The fixed foot of a 600 kg robot arm; the arm swivels on it. Datum: swivel axis, underside z = 0, x forward.

- Below: eight M20 threads at (±105, ±204), (±160, ±204); 12 mm dowels at (0, ±210).
- Swivel reducer: its fixed 270 mm disc faces down at z 155, with twelve M16 threads on 220 mm. Its 326 mm case turns round it, down to z 163; screw heads turn at z 225.
- Centre: upright cable tube, 80 mm outside.
- Rear: connector plate, 214 high × 288 wide, at x −392, centred at z 135.5. Five cables, up to 28 mm, pass from it to the tube.
- Stop lever, 36 mm wide: pivots at x −345, z 247, swings ±20° against 8 mm pads 90 mm along it. The peg that pushes it turns with the arm at radius 226; its 30 mm head reaches down to z 247.
- Reducer grease must drain.
- Zeroing: a two-pin gauge enters a 4 mm hole in the wall's right side, at x 0, z 200, and another in the turning arm.
- Tilting moment: 9 kN m peak.
- Paint mist; 100 a year.

The part is a pot with a deck, a cable room below and a connector box behind. One sand casting in grey iron, poured round a single core, makes all of it; a weldment would need many curved seams. Iron is stiff and cheap, and mass matters least below the swivel.

The deck takes the reducer's disc in a 5 mm register and is 30 mm thick under the screws. The 9 kN m puts 4 × 9,000 / (12 × 0.22) = 13.6 kN on the worst M16. Where the deck meets the wall it is 38 mm thick and sees about 36 MPa.

The wall rises round the turning case to z 218, 7 mm below the screw heads. The foot is 385 × 455 × 28 mm.

A tunnel of 140 × 70 mm leads the cables from the box to the middle. Two lugs on the box roof carry the lever's pads. A drain runs from the reducer through the deck to a plug in front. Only seats, foot, box face, lugs and holes are machined.

The model, in build123d:

```python
"""Base."""

import math
from collections import namedtuple
from build123d import *

Bolts = namedtuple("Bolts", "m length grip points")  # cap screws; grip lies between the head and the joint face
Seat = namedtuple("Seat", "floor d height boss fit band", defaults=(0, False, None))  # a round machined cut that rises from its floor
Reducer = namedtuple("Reducer", "flange barrel carrier bore spigot length case out")
FORE, AFT, LEFT, RIGHT, UP, DOWN = (1, 0, 0), (-1, 0, 0), (0, 1, 0), (0, -1, 0), (0, 0, 1), (0, 0, -1)


def facing(way, x=0, y=0, z=0):
    """The plane through (x, y, z) that looks that way."""
    return Plane((x, y, z), x_dir=UP if way[0] else FORE, z_dir=way)


def polar(radius, angle):
    return radius * math.cos(math.radians(angle)), radius * math.sin(math.radians(angle))


def ring(d, count, first=0):
    return [polar(d / 2, first + 360 * k / count) for k in range(count)]


def corners(x, y):
    return [(x, y), (-x, y), (-x, -y), (x, -y)]


PITCH = {3: 0.5, 4: 0.7, 5: 0.8, 6: 1, 8: 1.25, 10: 1.5, 12: 1.75, 16: 2, 20: 2.5}
CLEARANCE = {3: 3.4, 4: 4.5, 5: 5.5, 6: 6.6, 8: 9, 10: 11, 12: 13.5, 16: 17.5, 20: 22}
SINK = {3: 6.5, 4: 8, 5: 10, 6: 11, 8: 15, 10: 18, 12: 20, 16: 26, 20: 36}
DRAFT = 1.5
STOCK = 3
LEAD_IN = 0.5
BIG_DOWEL_SLIDE = 12.03
SHOULDER_X = 145
SHOULDER_Z = 540
LOWER_ARM = 1150
ELBOW_RISE = 210
FLANGE_X = 175
PILOT_DEPTH = 5  # of a reducer's output in its link
J1 = Reducer(390, 326, 270, 120, 12, 110, Bolts(12, 50, 28, ring(358, 16, 11.25)), Bolts(16, 55, 30, ring(220, 12, 15)))
J4 = Reducer(208, 170, 145, 54, 40, 32, Bolts(8, 30, 14, ring(190, 12, 15)), Bolts(10, 40, 22, ring(84, 8)))
J6 = Reducer(138, 110, 92, 30, 15, 28, Bolts(5, 20, 10, ring(124, 12, 15)), Bolts(6, 16, 5.5, ring(66, 6, 15)))
BASE_FOOT, BASE_R, BASE_H, BASE_ROOM_R, BASE_ROOM_H = (385, 455, 28), 190, 218, 168, 122
BASE_BOLTS = Bolts(20, 50, 26, corners(105, 204) + corners(160, 204))
BASE_DOWELS = [(0, 210), (0, -210)]
TURRET_Z = 265
BASE_DECK = facing(DOWN, z=TURRET_Z - J1.length)
BOX_X, BOX_W, BOX_TOP, BOX_WALL = (-392, -212), 300, 243, 15
BOX_NECK, BOX_TUNNEL = (220, 200), (140, 70, 15)
TUNNEL_Z = BASE_ROOM_H - BOX_TUNNEL[1] / 2 - 5
BOX_FACE = facing(AFT, BOX_X[0], z=(BASE_FOOT[2] + BOX_TOP) / 2)
PANEL, BOX_MOUTH = (214, 288, 5), (BOX_TOP - BASE_FOOT[2] - 2 * BOX_WALL, BOX_W - 2 * BOX_WALL - 12, 12)
PANEL_BOLTS = Bolts(5, 16, PANEL[2], corners(80, 137) + [(100, 0), (-100, 0)])
CABLE_TUBE, CABLE_TUBE_Z = (80, 64), (125, 312)
DRAIN, DRAIN_M, DRAIN_R, DRAIN_D = facing(FORE, BASE_R - 4, z=139), 20, 50, 12  # of the swivel's grease
LEVER = (127, 36, 15)
LEVER_SEAT = facing(UP, -345, z=BOX_TOP + 4)
LEVER_SWING = 20
LEVER_PIN_BOLT = Bolts(12, 18, 0, [(0, 0)])
LEVER_PAD, LEVER_PAD_AT, LEVER_LUG = (36, 14, 8), 90, (40, 40)
LEVER_FACES = [Plane(LEVER_SEAT.location * Rot(0, 0, side * LEVER_SWING) * facing((0, -side, 0), LEVER_PAD_AT, side * (LEVER[1] / 2 + LEVER_PAD[2]), LEVER[2] / 2).location) for side in (1, -1)]
BASE_SEATS = [
    Seat(facing(UP, z=TURRET_Z - J1.length + PILOT_DEPTH), 330, 8),
    Seat(facing(UP, z=TURRET_Z - J1.length), J1.carrier, PILOT_DEPTH, fit=True),
    Seat(facing(UP, z=CABLE_TUBE_Z[0]), CABLE_TUBE[0], J1.out.grip, fit=True),
    Seat(LEVER_SEAT, 60, 4),
    Seat(DRAIN, 30, 6),
]
TURRET_R = 205
DRUM_R = 183
ARM_PARTING = 226
ARM_ROWS = [(x, -half, half, inner, outer, 6, ARM_PARTING) for x, half, inner, outer in [
    (-168, 168, 183, 298), (8, 168, 183, 298), (90, 152, 183, 301), (170, 127, 183, 306), (260, 108, 184, 312), (380, 101, 186, 314),
    (560, 100, 184, 310), (800, 100, 162, 292), (980, 102, 158, 279), (1070, 114, 158, 271), (1142, 121, 158, 268), (1271, 121, 158, 268)]]
ELBOW_R = 120
HOUSING_R = 130
HOUSING_X = (92, 197)
TUBE_X = (HOUSING_X[1] + J4.length, 470)
TUBE_D = 155
HEAD_R = 56
FORK_RING_D = 200
FORK_NOSE_R = 70
J6_SEAT = facing(FORE, 135)
TOOL_D = 100
TOOL_FACE = FLANGE_X - J6_SEAT.origin.X - J6.length
ZERO_D, ZERO_DEPTH = 4, 6
ZERO_HOLES = {
    "Base": [facing(RIGHT, 0, 2 - BASE_R, BASE_H - 18)],
    "Turret": [facing(RIGHT, 0, -TURRET_R, TURRET_Z + 12), facing(FORE, SHOULDER_X + DRUM_R - 1, -65, SHOULDER_Z)],
    "Lower arm": [facing(RIGHT, 0, ARM_ROWS[0][1], ARM_PARTING), facing(LEFT, LOWER_ARM, ARM_ROWS[-1][2], ARM_PARTING)],
    "Elbow housing": [facing(AFT, 1 - ELBOW_R, -50), facing(LEFT, 175, HOUSING_R, ELBOW_RISE)],
    "Arm tube": [facing(LEFT, TUBE_X[0] + 12, TUBE_D / 2)],
    "Wrist head": [facing(DOWN, 11, -30, -HEAD_R)],
    "Fork": [facing(DOWN, 11, -72, -FORK_RING_D / 2), facing(DOWN, 128, 0, -FORK_NOSE_R)],
    "Tool flange": [facing(AFT, -TOOL_D / 2, z=TOOL_FACE / 2)],
}


def outline(points, plane=Plane.XY):
    """A polygon; a third number rounds that corner."""
    area = sum(a[0] * b[1] - a[1] * b[0] for a, b in zip(points, [*points[1:], points[0]]))
    with BuildSketch(plane) as sketch:
        Polygon(*[p[:2] for p in points][::1 if area > 0 else -1], align=None)
        for x, y, radius in (p for p in points if len(p) == 3):
            fillet(sketch.vertices().sort_by_distance((x, y, 0))[0], radius)
    return sketch.sketch


def discs(d, plane=Plane.XY, points=((0, 0),)):
    with BuildSketch(plane) as sketch:
        with Locations(*points):
            Circle(d / 2)
    return sketch.sketch


def oblong(x, y, radius=0, plane=Plane.XY, points=((0, 0),)):
    with BuildSketch(plane) as sketch:
        with Locations(*points):
            RectangleRounded(x, y, radius) if radius else Rectangle(x, y)
    return sketch.sketch


def spin(profile, plane=Plane.XY, mode=Mode.ADD):
    """Revolves (radius, height) points about the plane's normal."""
    revolve(outline(profile, Plane(plane.origin, plane.x_dir, -plane.y_dir)), Axis(plane.origin, plane.z_dir), mode=mode)


def sink(sketch, depth):
    extrude(sketch, -depth, mode=Mode.SUBTRACT)


def thread_depth(bolts):
    return math.ceil(bolts.length - bolts.grip + 1.5 * PITCH[bolts.m])


def tap(face, bolts, through=0):
    """Tapped holes under a joint face."""
    sink(discs(bolts.m, face, bolts.points), through or thread_depth(bolts))
    if not through:
        sink(discs(round(bolts.m - PITCH[bolts.m], 1), face, bolts.points), thread_depth(bolts) + 2 * PITCH[bolts.m])


def drill(face, bolts, counterbore=0, d=0):
    """Clearance holes above a joint face, with counterbores or spot faces of that height."""
    extrude(discs(CLEARANCE[bolts.m], face, bolts.points), bolts.grip, mode=Mode.SUBTRACT)
    if counterbore:
        extrude(discs(d or SINK[bolts.m], face.offset(bolts.grip), bolts.points), counterbore, mode=Mode.SUBTRACT)


def machine(seats):
    """Cuts the seats; those that fit get a lead-in."""
    for floor, d, high, boss, fit, _ in seats:
        inner = [(boss / 2 - LEAD_IN, high), (boss / 2, high - LEAD_IN)] if fit and boss else [(boss / 2, high)]
        outer = [(d / 2, high - LEAD_IN), (d / 2 + LEAD_IN, high)] if fit and not boss else [(d / 2, high)]
        spin([(boss / 2, 0), (d / 2, 0), *outer, *inner], floor, Mode.SUBTRACT)


def zero_holes(name):
    for face in ZERO_HOLES[name]:
        sink(discs(ZERO_D, face.offset(2)), ZERO_DEPTH + 2)


def base_body():
    middle, long = (BOX_X[0] + BOX_X[1]) / 2 - STOCK, BOX_X[1] - BOX_X[0] + 2 * STOCK
    parting, deck = Plane.XY.offset(BASE_FOOT[2] - 1), BASE_SEATS[0].floor.origin.Z + STOCK
    with BuildPart() as base:
        extrude(oblong(long, BOX_W, 12, parting, [(middle, 0)]), BOX_TOP - parting.origin.Z, taper=1)
        fillet(base.edges().group_by(Axis.Z)[-1], 5)
        extrude(oblong(110, BOX_NECK[0], 12, parting, [(BOX_X[1] + 30, 0)]), BOX_NECK[1] - parting.origin.Z, taper=DRAFT)
        extrude(oblong(*BASE_FOOT[:2], 14, facing(DOWN, z=BASE_FOOT[2])), BASE_FOOT[2] + STOCK, taper=DRAFT)
        spin([(0, BASE_FOOT[2]), (BASE_R + 1, BASE_FOOT[2]), (BASE_R - 3, BASE_H, 5), (0, BASE_H)])
        spin([(0, deck), (BASE_ROOM_R, deck, 3), (BASE_ROOM_R + 2, BASE_H), (0, BASE_H)], mode=Mode.SUBTRACT)
        extrude(discs(50, LEVER_SEAT.offset(-8)), 8 + STOCK, taper=DRAFT)
        for side in (1, -1):
            place = (LEVER_PAD_AT, side * (LEVER[1] / 2 + LEVER_PAD[2] - STOCK + LEVER_LUG[1] / 2))
            extrude(oblong(*LEVER_LUG, 4, LEVER_SEAT.offset(-8).rotated((0, 0, side * LEVER_SWING)), [place]), 8 + LEVER[2], taper=DRAFT)
    return base.part


def base_core():
    """The room under the deck, the tunnel and the connector box"""
    with BuildPart() as core:
        way = CABLE_TUBE[1] / 2 + 1
        spin([(0, -40), (BASE_ROOM_R - 2, -40), (BASE_ROOM_R, BASE_FOOT[2]), (BASE_ROOM_R - 3, BASE_ROOM_H, 12), (way, BASE_ROOM_H), (way - 2, 200), (0, 200)])
        extrude(oblong(*BOX_MOUTH, BOX_FACE.offset(14)), BOX_X[0] - BOX_X[1] + BOX_WALL - 14)
        extrude(oblong(*BOX_TUNNEL, Plane.YZ.offset(-120), [(0, TUNNEL_Z)]), -120)
    return core.part


with BuildPart() as base:
    add(base_body())
    add(base_core(), mode=Mode.SUBTRACT)
    split(bisect_by=Plane.XY, keep=Keep.TOP)
    split(bisect_by=BOX_FACE, keep=Keep.BOTTOM)
    machine(BASE_SEATS)
    drill(Plane.XY, BASE_BOLTS, 4)
    drill(BASE_DECK, J1.out, 6)
    tap(BOX_FACE, PANEL_BOLTS)
    extrude(discs(BIG_DOWEL_SLIDE, points=BASE_DOWELS), BASE_FOOT[2], mode=Mode.SUBTRACT)
    tap(LEVER_SEAT, LEVER_PIN_BOLT, BOX_WALL + 5)
    for face in LEVER_FACES:
        extrude(oblong(LEVER_LUG[0] + 2, LEVER[2], 0, face), STOCK + 1, mode=Mode.SUBTRACT)
    sink(discs(DRAIN_M, DRAIN), 17)  # M20 x 1.5
    way, depth = (DRAIN_M - 1.5) / 2, DRAIN_R - DRAIN.origin.X
    spin([(0, 0), (way, 0), (way, depth), (0, depth - 0.6 * way)], DRAIN, Mode.SUBTRACT)
    extrude(discs(DRAIN_D, facing(UP, DRAIN_R + 2, z=DRAIN.origin.Z)), J1.out.grip, mode=Mode.SUBTRACT)
    zero_holes("Base")

result = base.part
```
